We need a lifting point for a machine of 1,160 kg. Four sit on the outer faces of its two uprights, which are flat 7.94 mm plate there, with their top edges 655 above the floor. Slings up to 20 mm thick hang from a spreader beam and pull straight up. Assume that only two of the four points carry, so 5.7 kN each.

The rigger must be able to hook a closed sling loop on by hand, without a shackle, and it shouldn't fall off when the sling goes slack for a moment. Keep within 80 mm of the upright, because people pass on that side. A control box begins 63 mm to one side of the hook's middle plane. The machine is only lifted empty, for delivery and moves. 240 a year.

The pull is upward, so the hook opens downward: the loop goes under the tip and is drawn up into the throat. The throat is 22 wide for a 20 mm sling. The tip hangs 30 below the throat's crown, and alone it wouldn't hold a slack sling: a loop that sinks further than that would drop off. So the back is carried down to 118, with a 12 thick foot and, straight under the tip, a lip as thick as the tip, 24, that rises from the foot to 22 below the tip. The loop goes in sideways between tip and lip, and when slack it rests in the 30 deep pocket behind the lip. The pocket is 22 wide and straight below the throat, so that a sling that tightens again doesn't catch under the tip.

A flat profile is enough, laser-cut from 15.88 mm S235 and welded on edge. It reaches 72 from the upright, and its outer top corner is rounded to 22. The outer bottom corner is cut off by 10.

The crown is the weak section, 24 high. The sling pulls 11 from the shank: with square edges, 5,700 × 11 / 1,524 mm³ = 41 MPa.

Square edges, as the laser leaves them, can cut a textile sling under load. So the edges are ground round to 7 from the top, round the tip and through throat and pocket, to the lip's outer side. That leaves the crown 1,137 mm³, and 55 MPa.

The back is 118 tall to carry the foot, which also gives the weld length against the pull's 37 mm lever.

The part in CadQuery (millimetres):

```python
"""Hook, lying flat: +Y is up, y = 0 is its top edge and x = 0 the upright's outer face."""

import cadquery as cq

T16 = 15.88
HOOK_REACH, HOOK_H, HOOK_THROAT, HOOK_TIP, HOOK_DROP = 72, 118, 22, 24, 54
HOOK_MOUTH, HOOK_FOOT, HOOK_EDGE_R = 22, 12, 7  # gap between tip and lip, thickness under the pocket, and rounding of the edges that a sling can touch

throat = HOOK_REACH - HOOK_TIP - HOOK_THROAT
lip, pocket = HOOK_DROP + HOOK_MOUTH, HOOK_H - HOOK_FOOT  # the lip's top and the pocket's floor, below the top edge
hook = (
    cq.Workplane("XY")
    .moveTo(throat, -35)
    .lineTo(throat, HOOK_THROAT / 2 - pocket)
    .threePointArc((throat + HOOK_THROAT / 2, -pocket), (HOOK_REACH - HOOK_TIP, HOOK_THROAT / 2 - pocket))
    .lineTo(HOOK_REACH - HOOK_TIP, -lip - HOOK_TIP / 2)
    .threePointArc((HOOK_REACH - HOOK_TIP / 2, -lip), (HOOK_REACH, -lip - HOOK_TIP / 2))
    .lineTo(HOOK_REACH, 10 - HOOK_H)
    .lineTo(HOOK_REACH - 10, -HOOK_H)
    .lineTo(0, -HOOK_H)
    .lineTo(0, 0)
    .lineTo(HOOK_REACH - 22, 0)
    .radiusArc((HOOK_REACH, -22), 22)
    .lineTo(HOOK_REACH, HOOK_TIP / 2 - HOOK_DROP)
    .threePointArc((HOOK_REACH - HOOK_TIP / 2, -HOOK_DROP), (HOOK_REACH - HOOK_TIP, HOOK_TIP / 2 - HOOK_DROP))
    .lineTo(HOOK_REACH - HOOK_TIP, -35)
    .threePointArc((throat + HOOK_THROAT / 2, HOOK_THROAT / 2 - 35), (throat, -35))
    .close()
    .extrude(T16)
    .edges("%CIRCLE")
    .fillet(HOOK_EDGE_R)  # runs on along the straight edges between the arcs
)

result = hook
```
